Please design the cover for the worm gearbox that pitches the robot's nose. It keeps the grease in, holds the shaft seal and carries the angle sensor.

Take the box's open face as zero and the shaft's axis as centre. The box has a 68 mm bore and four M4 threads on a 77 mm circle, at 45° to the vertical. Its rim ends at 44 mm radius. Inside, a hub on the shaft ends 8 mm below the face.

The shaft is 25 mm thick and turns at no more than 45°/s. Its seal measures 25 x 37 x 7 mm and must sit true to it. The sensor has a flat 48 mm body and two M3 screws 58 mm apart, one above and one below the shaft. It weighs about 50 g, and there is no other load. Outside is dry dust. Ten a year.

Seal and box must share one axis, so I turn the seal's seat and the locating spigot together, from 6061-T6 billet.

The spigot is 67.96 mm in diameter, for 0.04 mm of play in the box, and 4.5 mm long. That stays 3.5 mm clear of the hub inside. The flange is 86 mm across, just within the box's rim, and 5 mm thick, with four 4.5 mm holes.

The seal goes into a 37 mm seat from the grease side. Behind it the bore narrows to 32 mm, so the seal cannot work its way out, while the shaft keeps 3.5 mm of room all round.

The sensor's M3 threads lie over the spigot, where the cover is 9.5 mm thick. With 6 mm of thread, the core hole's point stops 1.25 mm short of the inside, so no grease creeps out along the screws.

CAD program (build123d, mm):

```python
"""Worm box cover. z = 0 is the spigot's inner end, and z points out of the box, whose open face lies at z = 4.5; y points up."""

import math
from build123d import *

EDGE = 0.5  # lead-in chamfer on turned edges
FIT = 0.04  # play of a pilot, taken off the spigot
PITCH = {2: 0.4, 3: 0.5, 4: 0.7, 5: 0.8, 6: 1, 8: 1.25, 16: 1.5}  # metric threads
CLEAR = {2: 2.4, 3: 3.4, 4: 4.5, 5: 5.5, 6: 6.6, 8: 9}  # ISO 273 clearance holes
BOX_ROOM = 68
COVER_CIRCLE = 77
COVER_T = 5
COVER_SPIGOT = 4.5
SEAL = (25, 37, 7)
SENSOR_SCREWS = 58
BOX_COVER = dict(outside=[(BOX_ROOM - FIT, COVER_SPIGOT), (86, COVER_T)], inside=[SEAL[1:], (32, COVER_SPIGOT + COVER_T - SEAL[2])])
TOP = (Align.CENTER, Align.CENTER, Align.MAX)


def polar(radius, angle):
    return radius * math.cos(math.radians(angle)), radius * math.sin(math.radians(angle))


def circle_of(diameter, count, start=0):
    return [polar(diameter / 2, start + 360 * k / count) for k in range(count)]


def length_of(profile):
    return sum(length for _, length in profile["outside"])


def stepped(steps, sign=1, edge=EDGE):
    """(radius, z) along a stepped shaft (sign 1) or bore (sign -1), with every proud corner chamfered."""
    points, z = [], 0
    for k, (d, length) in enumerate(steps):
        low, high = (not 0 <= n < len(steps) or sign * (d - steps[n][0]) > 3 * edge for n in (k - 1, k + 1))
        r, small = d / 2, d / 2 - sign * edge
        points += [(small, z), (r, z + edge)] if low else [(r, z)]
        z += length
        points += [(r, z - edge), (small, z)] if high else [(r, z)]
    return points


def half_section(outside, inside=(), edge=EDGE):
    skin = stepped(outside, 1, edge)
    core = stepped(inside, -1, edge) if inside else [(0, 0), (0, skin[-1][1])]
    with BuildSketch(Plane.XZ) as section:
        Polygon(*skin, *reversed(core), align=None)
    return section.sketch


def drilled(places, d, depth):
    """Plain holes that go in against each place's z."""
    with Locations(*places):
        Cylinder(d / 2, depth, align=TOP, mode=Mode.SUBTRACT)


def tapped(places, d, depth):
    """Blind tapped holes: the thread, and three pitches of core hole with the drill's point below it."""
    core, deep = (d - PITCH[d]) / 2, depth + 3 * PITCH[d]
    with BuildSketch(Plane.XZ, mode=Mode.PRIVATE) as section:
        Polygon((0, 0), (d / 2, 0), (d / 2, -depth), (core, -depth), (core, -deep), (0, -deep - 0.6 * core), align=None)
    hole = Solid.revolve(section.sketch.face(), 360, Axis.Z)
    with Locations(*places):
        add(hole, mode=Mode.SUBTRACT)


def on_top(points, z):
    return [Pos(x, y, z) for x, y in points]


top = length_of(BOX_COVER)
with BuildPart() as cover:
    revolve(half_section(**BOX_COVER), Axis.Z)
    drilled(on_top(circle_of(COVER_CIRCLE, 4, 45), top), CLEAR[4], COVER_T)
    tapped(on_top(circle_of(SENSOR_SCREWS, 2, 90), top), 3, 6)

result = cover.part
```
